Cables and air hoses run along the inside of a machine's frame and must be tied to it at many points.

- Hosts: flat faces of mild steel tubes with walls of 3 to 6 mm, and one 8 mm plate. The tubes cannot be reached from inside. The frame is welded, then powder coated as a whole.
- Bundles: 4 to 17 mm across, running parallel to the face and held clear of it.
- Ties: ordinary plastic cable ties up to 5 mm wide, threaded by hand after coating.
- Load: the bundle's own weight between points up to 320 mm apart, a few newtons.
- Nothing that touches a tie or a cable may be sharp.
- Indoor air.
- Need: 320 a year.

Each point needs an eye for a cable tie on a tube that takes no nut behind it. A small plate welded on edge does this without a hole or a screw. It is S235, like the frame, so it is welded on before the powder coat and painted with it.

The plate is 40 mm long, 16 mm high and 4 mm thick. The bundle lies along its upper edge, 16 mm off the frame. A 20 × 6 mm slot at half height passes the tie, with length to spare for a second one beside it. Below the slot 5 mm of metal remains, which keeps the weld away from the tie; above it another 5 mm carries the few newtons of cable.

The outline and slot are laser cut in one pass. Laser edges are sharp, so the pieces are tumbled before welding, and the two upper corners are rounded to 5 mm.

The part in CadQuery (millimetres):

```python
"""Tie bridge. Stands on y = 0; the cable lies along its upper edge."""

import cadquery as cq

BRIDGE, BRIDGE_SLOT = (40, 16, 4), (20, 6)  # tie bridges, welded on edge to the frame

length, high, thick = BRIDGE
result = (
    cq.Workplane("XY")
    .box(length, high, thick, centered=(True, False, True))
    .edges("|Z and >Y")
    .fillet(5)
    .cut(
        cq.Workplane("XY")
        .center(0, high / 2)
        .slot2D(*BRIDGE_SLOT)
        .extrude(thick, both=True)
    )
)
```
